A 200 W servomotor stands upright over a toothed belt and needs a mounting plate on which it can shift to tension that belt. The origin is the motor's axis, with x toward the driven pulley.

The motor has a 60 mm square flange, a 50 mm pilot 3 mm high and four 4.5 mm holes on a 70 mm circle at 45 degrees. It sits on top of the plate. A brake with the same 60 mm square and hole pattern hangs directly underneath, on the same screws; its face is relieved over the pilot.

Four hexagonal posts, 8 mm across flats and 30 mm high, carry the plate at x = −20 and 8, y = ±40. Each has an M4 thread in its top. The belt pulls toward +x with 110 N at peak torque. The fitter needs 4 mm of travel along x and a way to set it finely and hold it while tightening. Yearly quantity is 500.

I make this as one piece of 3 mm DC01, laser cut, bent once and zinc plated. Three millimetres equals the pilot's height, so motor and brake both lie flat against the plate and the pilot fills its 50.2 mm hole without standing out.

The middle is 60 × 64 mm for the motor. A crossing strip, 44 × 96 mm, reaches the posts and leaves 8 mm beyond their centres. Over each post is a slot 4.5 mm wide that allows 4 mm of travel along x.

For fine setting, a 12 mm wide tab bends down beside the post at (−20, 40) and reaches 17 mm below the plate. Its outer face is at x = −37, clear of the brake. An M4 thread through it takes a screw that pushes on the post 10 mm below the plate, which draws the motor away from the driven pulley. Three millimetres hold four turns of thread, enough for a belt that pulls 110 N. A nut on the screw locks the setting.

CAD program (build123d, mm):

```python
"""Lift motor plate."""

import math
from types import SimpleNamespace as Sizes
from build123d import *

PITCH = {3: 0.5, 4: 0.7, 5: 0.8, 6: 1, 8: 1.25, 10: 1.5, 32: 1.5}  # M32 is a fine thread, the others are coarse
CORE = {3: 2.5, 4: 3.3, 5: 4.2, 6: 5, 8: 6.8, 10: 8.5, 32: 30.5}
CLEAR = {3: 3.4, 4: 4.5, 5: 5.5, 6: 6.6, 8: 9, 10: 11}


def ring(circle, count, first=0):
    """Places on a bolt circle."""
    turns = [math.radians(first + 360 * k / count) for k in range(count)]
    return [(circle / 2 * math.cos(t), circle / 2 * math.sin(t)) for t in turns]


def corners(x, y, middle=0):
    return [(middle + i * x, j * y) for i in (-1, 1) for j in (-1, 1)]


LIFT_MOTOR = Sizes(side=60, length=78, flange=6.5, pilot=50, pilot_h=3, shaft=14, journal=17, shaft_l=30, holes=ring(70, 4, 45), z=81)
MOTOR_PLATE_T = 3
SLOT_TRAVEL = 4
LIFT_POSTS, LIFT_PLATE_SIZE, TAB_X, TAB_W, TAB_H, TAB_SCREW_Z = corners(14, 40, -6), (60, 96), -37, 12, 17, -10


def tan(degrees):
    return math.tan(math.radians(degrees))


def chamfered(profile):
    """The (radius, z) corners of a turned profile given as (diameter, z) or (diameter, z, chamfer)."""
    plain = [Vector(p[0] / 2, p[1]) for p in profile]
    points = []
    for k, (p, given) in enumerate(zip(plain, profile)):
        neighbours = (plain[k - 1], plain[(k + 1) % len(plain)])
        points += [p + (n - p).normalized() * given[2] for n in neighbours] if len(given) > 2 else [p]
    return [(p.X, p.Y) for p in points]


def half_section(profile):
    return Face(Wire.make_polygon([(r, 0, z) for r, z in chamfered(profile)]))


def drill_depth(size, depth):
    return depth + 2 * PITCH[size]


class TappedHole(BasePartObject):
    """A metric thread down from the surface; a blind one is drilled two pitches deeper."""

    def __init__(self, size, depth, blind=True):
        bottom, core = -drill_depth(size, depth), CORE[size]
        tail = [(core, -depth), (core, bottom), (0, bottom - core / 2 * tan(20))] if blind else [(0, -depth)]
        super().__init__(Solid.revolve(half_section([(0, 0), (size, 0), (size, -depth), *tail]), 360, Axis.Z), mode=Mode.SUBTRACT)


def bend_section(centre, radius, thickness, start):
    """A quarter bend in section, counterclockwise from the angle start."""
    arcs = [Edge.make_circle(r, Plane(origin=centre), start, start + 90) for r in (radius, radius + thickness)]
    return Face(Wire([*arcs, *(Edge.make_line(arcs[0] @ k, arcs[1] @ k) for k in (0, 1))]))


TAB_Y = LIFT_POSTS[1][1]
TAB_SCREW = Pos(TAB_X, TAB_Y, TAB_SCREW_Z) * Rot(0, -90, 0)


def lift_plate_outline():
    """The flat part of the lift motor's plate, up to the bend of the tension screw's tab."""
    with BuildSketch() as outline:
        RectangleRounded(LIFT_PLATE_SIZE[0], LIFT_MOTOR.side + 4, 3)
        with Locations(((LIFT_POSTS[0][0] + LIFT_POSTS[2][0]) / 2, 0)):
            RectangleRounded(44, LIFT_PLATE_SIZE[1], 3)
        with Locations((TAB_X + 2 * MOTOR_PLATE_T, TAB_Y)):
            Rectangle(10, TAB_W, align=(Align.MIN, Align.CENTER))
        Circle(LIFT_MOTOR.pilot / 2 + 0.1, mode=Mode.SUBTRACT)
        with Locations(*LIFT_MOTOR.holes):
            Circle(CLEAR[4] / 2, mode=Mode.SUBTRACT)
        with Locations(*LIFT_POSTS):
            SlotCenterToCenter(SLOT_TRAVEL, CLEAR[4], mode=Mode.SUBTRACT)
    return outline.sketch


t = MOTOR_PLATE_T
with BuildPart() as plate:
    extrude(lift_plate_outline(), t)
    with BuildSketch(Plane.XZ.offset(-TAB_Y)):
        add(bend_section((TAB_X + 2 * t, -t), t, t, 90))
        with Locations((TAB_X, -TAB_H)):
            Rectangle(t, TAB_H - t, align=Align.MIN)
    extrude(amount=TAB_W / 2, both=True)
    with Locations(TAB_SCREW):
        TappedHole(4, t, blind=False)

result = plate.part
```
